Tub of a 115 g hand transmitter, 100,000 a year; it must survive a 1.5 m drop. Datum: the table under its centre, x right, y away from the pilot.

- Circuit board: underside at z = 22, fixed at (±44, 11), (±52, 40.5), (±17, -17).
- Grip covers: rims at z = 21, pods of 24.2 mm radius at (±51, 27), grips to x = ±70 and y = -53.
- Lid: rim at z = 33, y = -52 to 15; its sides follow the grips' inner edges, x = ±34 at most.
- Their 4.4 mm screw bosses end at z = 20.2: (±50, -35), (±60, 0), (±37.1, 40.9), (0, -41.5), (0, 7.6).
- Two LR03 cells lie along x at y = -20 ± 5.4, loaded from below. Contact tabs, 3 x 0.5 mm, at x = ±24.55. Reversed cells must not connect.
- Door: 53 x 25 x 1.5 mm, centred at (0, -20), with a 12 mm wide tongue on the pilot's side and, opposite, a 6 mm wide ear for the screw at (0, -4).
- Finger keys: 1 mm flanges, lower edge z = 20, 19.7 to 21.2 mm from the pod axes with their 0.5 mm travel, facing outward, 35° from ±x toward +y.

Covers, board and door join here, so I make it one ABS moulding with 1.6 mm walls. ABS is stiff in the hand, tough in a drop and holds thread-forming screws.

The centre is a drum that rises to the lid at z = 33. A shallower tray under each grip ends at z = 21. Six posts carry the board. The eight cover screws come from below through deep wells and seat at z = 18.6, so no heads show from above.

The cell bay is 50 mm long and 12.6 mm deep, roofed over below the board. On its end walls two ribs flank each plus contact, 4.6 mm apart. A cell's pip fits between them, but a reversed cell's flat end stops short of the contact. Plus and minus signs are sunk into the roof.

Slotted ribs in each pod guide the lower edge of the finger key's flange. A scoop beside the door lets a fingernail lift it.

The part in CadQuery (millimetres):

```python
"""Lower shell."""

import math
import cadquery as cq

SIDES = (-1, 1)
DRAFT = 1
WALL, PARTING, TX_SEAM = 1.6, 21, 0.2
POD_X = 51
POD_Y = 27
POD_R = 24.2
POD_TOP = 42.5
POD_LOW = 7
GRIP_FOOT = [(70.4, 22), (70.2, 2), (69, -15), (67.2, -28), (62.6, -38.2), (54.4, -46.6), (44, -52), (32, -52.6), (19.4, -50.4), (18.2, -48), (31.6, -37.3), (34.2, -16.5), (30.8, 5), (33, 22)]
TRAY = [(PARTING, 1, 1), (17, 0.97, 0.96), (11, 0.88, 0.88), (8, 0.74, 0.81)]  # height, share of the grip's width and length
TRAY_ANCHOR = (45, 22)
TRAY_RIM = [*GRIP_FOOT[:11], (28, -16.5), *GRIP_FOOT[12:]]  # opens into the drum
DRUM_FRONT, DRUM_BACK, DRUM_X, DRUM_FRONT_SIDE, DRUM_BACK_SIDE = -52.2, 14.9, 38, -32.5, -1.5
DRUM_TOP = 33
DRUM_KNEE, DRUM_CHAMFER = 8.5, 6.5
BUTTON_ANGLE = 35
BUTTON_W = 13
BUTTON_BACK = 20.2
BUTTON_FLANGE = 1
BUTTON_TRAVEL = 0.5
BUTTON_LIP = 1.2
GUIDE_X = 5.6
GUIDE_R = 18.2
GUIDE_T = 1.1
BUTTON_SPARE = 0.3  # the key bottoms on its switch; the slots end this much further in, and take a blow
PCB_LOW = 22
PCB_SCREWS = [(s * x, y) for s in SIDES for x, y in ((44, 11), (52, 40.5), (17, -17))]
POD_BOSS_R, POD_BOSS_ANGLE = 19.7, 135
GRIP_SCREWS = [(50, -35), (60, 0), (POD_X + POD_BOSS_R * math.cos(math.radians(POD_BOSS_ANGLE)), POD_Y + POD_BOSS_R * math.sin(math.radians(POD_BOSS_ANGLE)))]
PANEL_SCREWS = [(0, -41.5), (0, 7.6)]
SHELL_SCREWS = [(s * x, y) for s in SIDES for x, y in GRIP_SCREWS] + PANEL_SCREWS
BOSS_D, BOSS_LOW, PILOT_D, PILOT_L, WELL_D, TX_CLEAR_D = 4.4, PARTING - 0.8, 1.7, 7, 4.6, 2.4
BAY_L, BAY_W, BAY_H, BAY_Y, BAY_WALL = 50, 22, 12.6, -20, 1.4  # for two IEC LR03 (AAA) cells
CELL_PITCH = 10.8
CONTACT_T, TAB_W, CONTACT_X = 0.5, 3, BAY_L / 2 - 0.2
PIP_H = 0.6
KEY_RIB_GAP, KEY_RIB_W, KEY_RIB_PROUD, KEY_RIB_LOW = 4.6, 1.2, 0.5, 5.2  # ribs beside each plus contact keep a reversed cell's flat end off it
MARK_X, MARK_L, MARK_W, MARK_DEEP = 11, 5, 1, 0.3  # plus and minus in the bay's roof
DOOR_T, DOOR_L, DOOR_W, DOOR_SCREW_Y, DOOR_TONGUE_W = 1.5, 53, 25, -4, 12
DOOR_SCREW_L = 12
DOOR_NECK_L = 7
SCOOP_Y, SCOOP_W, SCOOP_L, SCOOP_DEEP = -0.2, 6, 2.4, 2.3  # for a nail under the door's ear


def lean(height, angle=DRAFT):
    return height * math.tan(math.radians(angle))


def cone(x, y, z0, z1, d0, d1):
    """An upright pin, boss or hole from diameter d0 at z0 to d1 at z1."""
    foot = cq.Vector(x, y, z0)
    if d0 == d1:
        return cq.Workplane(obj=cq.Solid.makeCylinder(d0 / 2, z1 - z0, foot))
    return cq.Workplane(obj=cq.Solid.makeCone(d0 / 2, d1 / 2, z1 - z0, foot))


def block(x, y, z0, z1, width, length, corner, draft=DRAFT):
    """A block with round corners, of that width and length at z0, which narrows by the draft toward z1."""
    less = lean(abs(z1 - z0), draft)
    outlines = [
        cq.Sketch().rect(width - 2 * d, length - 2 * d).vertices().fillet(corner - d).moved(cq.Location(cq.Vector(x, y, z)))
        for z, d in ((z0, 0), (z1, less))
    ]
    return cq.Workplane().placeSketch(*outlines).loft(ruled=True)


def both_sides(half):
    return half.mirror("YZ", union=True)


def inset(points, d):
    """An outline that runs clockwise, moved inward by d."""
    out = []
    for before, here, after in zip(points[-1:] + points[:-1], points, points[1:] + points[:1]):
        a = (cq.Vector(*here) - cq.Vector(*before)).normalized()
        b = (cq.Vector(*after) - cq.Vector(*here)).normalized()
        share = d / (1 + a.dot(b))
        out.append((here[0] + share * (a.y + b.y), here[1] - share * (a.x + b.x)))
    return out


def grip_wire(points, z, wall=0.0):
    """A level of the grip; a level inside the wall has no blunt tip."""
    p = [cq.Vector(x, y, z) for x, y in (inset(points[:8] + points[9:], wall) if wall else points)]
    return cq.Wire.assembleEdges([
        cq.Edge.makeSpline(p[:7]),
        cq.Edge.makeSpline(p[6:9]),
        *(cq.Edge.makeLine(a, b) for a, b in zip(p[8:], p[9:] + p[:1])),
    ])


def tray_body(wall=0.0):
    """The lower shell under the right grip and pod."""
    ax, ay = TRAY_ANCHOR
    heights = [PARTING + wall, TRAY[1][0] + wall / 2, TRAY[2][0] + wall * 0.7, TRAY[3][0] + wall]
    levels = [
        grip_wire([(ax + (x - ax) * sx, ay + (y - ay) * sy) for x, y in TRAY_RIM], z, wall * share)
        for z, (_, sx, sy), share in zip(heights, TRAY, (1, 1, 0.8, 0.5))
    ]
    trough = cq.Workplane(obj=cq.Solid.makeLoft(levels, True))
    if wall:  # the room keeps clear of the drum's front wall
        tip, bend = (cq.Vector(*p) for p in TRAY_RIM[9:11])
        along = (bend - tip).normalized()
        origin = tip + cq.Vector(0, 0, PARTING + 2 * WALL) + along.cross(cq.Vector(0, 0, wall))
        length, width, more = 2 * (bend - tip).Length + 6, wall + 20, 2 * lean(PARTING)
        rib = (
            cq.Workplane(cq.Plane(origin, along, cq.Vector(0, 0, 1)))
            .center(0, width / 2)
            .rect(length, width)
            .workplane(offset=-PARTING)
            .rect(length + more, width + more)
            .loft(ruled=True)
        )
        trough = trough.cut(rib)
    r = POD_R - wall
    pod = cone(POD_X, POD_Y, POD_LOW + wall, PARTING + wall, 2 * (r - lean(PARTING - POD_LOW, 3)), 2 * (r + lean(wall, 3)))
    return pod.faces("<Z").edges().fillet(4 - wall).union(trough)


def drum_wire(z, less):
    x = DRUM_X - less
    front, back = DRUM_FRONT_SIDE + 0.3 * less, DRUM_BACK_SIDE - 0.4 * less
    return (
        cq.Workplane(origin=(0, 0, z))
        .moveTo(-x, front)
        .threePointArc((0, DRUM_FRONT + less), (x, front))
        .lineTo(x, back)
        .threePointArc((0, DRUM_BACK - less), (-x, back))
        .close()
        .val()
    )


def drum_body(wall=0.0):
    slim = lean(DRUM_TOP - DRUM_KNEE)
    levels = [drum_wire(wall, DRUM_CHAMFER + slim + wall / 2), drum_wire(DRUM_KNEE + wall / 3, slim + wall), drum_wire(DRUM_TOP + wall, wall)]
    return cq.Workplane(obj=cq.Solid.makeLoft(levels, True))


def grip_shadow():
    """Where the right grip stands above its rim, with its seam: the drum's wall ends here."""
    levels = []
    for z in (PARTING, POD_TOP):
        seam = inset(GRIP_FOOT, -TX_SEAM - lean(z - PARTING, 0.6 * DRAFT))[9:]
        (x0, y0), y1 = seam[0], seam[-1][1]
        outline = [(x0, y0 - 10), *seam, (2 * POD_X, y1), (2 * POD_X, y0 - 10)]
        levels.append(cq.Wire.makePolygon([cq.Vector(x, y, z) for x, y in outline], close=True))
    return cq.Workplane(obj=cq.Solid.makeLoft(levels, True))


def tip_shadow():
    """Behind the grip's tip the drum's wall ends square."""
    x, y = GRIP_FOOT[9]
    return block(x + 10, y + 4, PARTING, POD_TOP, 20, 12, 0.5, -DRAFT)


def pilot(x, y, mouth, way, depth=PILOT_L):
    """Pilot hole for a 2.2 mm thread-forming screw."""
    end = PILOT_D - 2 * lean(depth, 0.6 * DRAFT)
    return cone(x, y, mouth, mouth + depth, PILOT_D, end) if way > 0 else cone(x, y, mouth - depth, mouth, end, PILOT_D)


def button_guides():
    """Two ribs of the right pod that end at the parting, each slotted for the key's flange."""
    back, front = BUTTON_BACK - BUTTON_TRAVEL - BUTTON_SPARE, BUTTON_BACK + BUTTON_FLANGE + BUTTON_TRAVEL
    floor, mouth = PARTING - BUTTON_LIP, PARTING - 0.3
    left, right = (block((GUIDE_R + POD_R) / 2, s * GUIDE_X, PARTING, POD_LOW, POD_R - GUIDE_R, GUIDE_T, 0.2, -0.6 * DRAFT) for s in SIDES)
    slot = (
        cq.Workplane("XZ")
        .polyline([(back - 0.3, PARTING), (back, mouth), (back, floor), (front, floor), (front, mouth), (front + 0.3, PARTING)])
        .close()
        .extrude(BUTTON_W, both=True)
    )
    return left.union(right).cut(slot).rotate((0, 0, 0), (0, 0, 1), BUTTON_ANGLE).translate((POD_X, POD_Y, 0))


def door_plate(more, height):
    ear = cq.Workplane(origin=(0, DOOR_SCREW_Y - 2, 0)).slot2D(10 + 2 * more, 6 + 2 * more, 90).extrude(height)
    return (
        cq.Workplane(origin=(0, BAY_Y, 0))
        .rect(DOOR_L + 2 * more, DOOR_W + 2 * more)
        .extrude(height)
        .edges("|Z")
        .fillet(0.6 + more)
        .union(ear)
    )


CONTACT_SLOTS = [(sx * (CONTACT_X - CONTACT_T / 2), BAY_Y + sy * CELL_PITCH / 2) for sx in SIDES for sy in SIDES]


def nail_scoop():
    return block(0, SCOOP_Y, 0, SCOOP_DEEP, SCOOP_W, SCOOP_L, 0.8, 3 * DRAFT)


def polarity_ribs():
    """Two ribs on the bay's end wall beside each plus contact."""
    front, back = CONTACT_X - CONTACT_T - PIP_H - KEY_RIB_PROUD, (BAY_L + BAY_WALL) / 2
    return [block(sx * (front + back) / 2, BAY_Y - sx * CELL_PITCH / 2 + s * (KEY_RIB_GAP + KEY_RIB_W) / 2, BAY_H, KEY_RIB_LOW, back - front, KEY_RIB_W, 0.3, 0.6 * DRAFT) for sx in SIDES for s in SIDES]


def make_lower_shell():
    """Tub of the transmitter: the centre drum with the cell bay, a tray under each grip, board posts and screw wells."""
    shell = (
        drum_body()
        .union(both_sides(tray_body()))
        .cut(drum_body(WALL).union(both_sides(tray_body(WALL))))
        .cut(both_sides(grip_shadow()))
        .cut(both_sides(tip_shadow()))
    )

    inner = block(0, BAY_Y, 0, BAY_H + BAY_WALL, BAY_L + 2 * BAY_WALL + 0.4, BAY_W + 2 * BAY_WALL + 0.4, 1)
    for x, y in SHELL_SCREWS:
        inner = inner.union(cone(x, y, 0, PARTING, WELL_D + 2.4 + 2 * lean(PARTING), WELL_D + 2.4))
    for x, y in PCB_SCREWS:
        inner = inner.union(cone(x, y, 0 if abs(x) > BAY_L / 2 else BAY_H + 1, PCB_LOW, BOSS_D + 0.4, BOSS_D))
    inner = (
        inner.union(door_plate(BAY_WALL, 2 * DOOR_T))
        .union(cone(0, DOOR_SCREW_Y, 0, DOOR_SCREW_L + 2, BOSS_D + 0.5, BOSS_D))
        .union(block(0, DOOR_SCREW_Y - 3, 0, DOOR_SCREW_L, BAY_WALL, 3, 0.2, 0.6 * DRAFT))
        .union(block(0, SCOOP_Y, 0, SCOOP_DEEP + BAY_WALL, SCOOP_W + 2 * BAY_WALL, SCOOP_L + 2 * BAY_WALL, 1.5))
        .union(both_sides(button_guides()))
    )
    room = drum_body(WALL / 2).union(both_sides(tray_body(WALL / 2)))
    for x, y in PCB_SCREWS:
        room = room.union(cone(x, y, PARTING, PCB_LOW, 2 * BOSS_D, 2 * BOSS_D))

    lower = shell.union(inner.intersect(room))
    for x, y in SHELL_SCREWS:
        lower = (
            lower.cut(cone(x, y, 0, BOSS_LOW - WALL, WELL_D + 2 * lean(BOSS_LOW, 0.6), WELL_D))
            .cut(cone(x, y, BOSS_LOW - WALL, BOSS_LOW, TX_CLEAR_D, TX_CLEAR_D))
            .cut(cone(x, y, BOSS_LOW, PARTING, BOSS_D + 0.2, BOSS_D + 0.5))
        )
    for x, y in PCB_SCREWS:
        lower = lower.cut(pilot(x, y, PCB_LOW, -1, 12 if abs(x) > BAY_L / 2 else PILOT_L))
    lower = (
        lower.cut(cone(0, DOOR_SCREW_Y, DOOR_T, DOOR_NECK_L - 0.4, TX_CLEAR_D + 0.4, TX_CLEAR_D))
        .cut(cone(0, DOOR_SCREW_Y, DOOR_NECK_L - 0.4, DOOR_NECK_L, TX_CLEAR_D, PILOT_D))
        .cut(pilot(0, DOOR_SCREW_Y, DOOR_NECK_L, 1, DOOR_SCREW_L + 0.7 - DOOR_NECK_L))
    )

    bay = cq.Workplane(origin=(0, BAY_Y, 0)).rect(BAY_L, BAY_W + 0.4).extrude(BAY_H, taper=0.6 * DRAFT)
    lower = lower.cut(bay)
    for rib in polarity_ribs():
        lower = lower.union(rib)

    roof = cq.Workplane(origin=(0, BAY_Y, BAY_H))
    uprights = roof.rarray(2 * MARK_X, CELL_PITCH, 2, 2).rect(MARK_W, MARK_L).extrude(MARK_DEEP)
    lower = lower.cut(uprights)
    roof = cq.Workplane(origin=(0, BAY_Y, BAY_H))
    bars = roof.pushPoints([(s * MARK_X, -s * CELL_PITCH / 2) for s in SIDES]).rect(MARK_L, MARK_W).extrude(MARK_DEEP)
    lower = lower.cut(bars)

    lower = lower.cut(door_plate(0.2, DOOR_T)).cut(nail_scoop())
    # window for the door's tongue
    window = cq.Workplane(origin=(0, BAY_Y - DOOR_W / 2 - 0.5, DOOR_T)).box(DOOR_TONGUE_W + 0.6, 5, DOOR_T + 0.1, centered=(True, True, False))
    slots = cq.Workplane(origin=(0, 0, BAY_H)).pushPoints(CONTACT_SLOTS).box(CONTACT_T, TAB_W - 0.1, BAY_WALL, centered=(True, True, False))
    return lower.cut(window).cut(slots)


result = make_lower_shell()
```
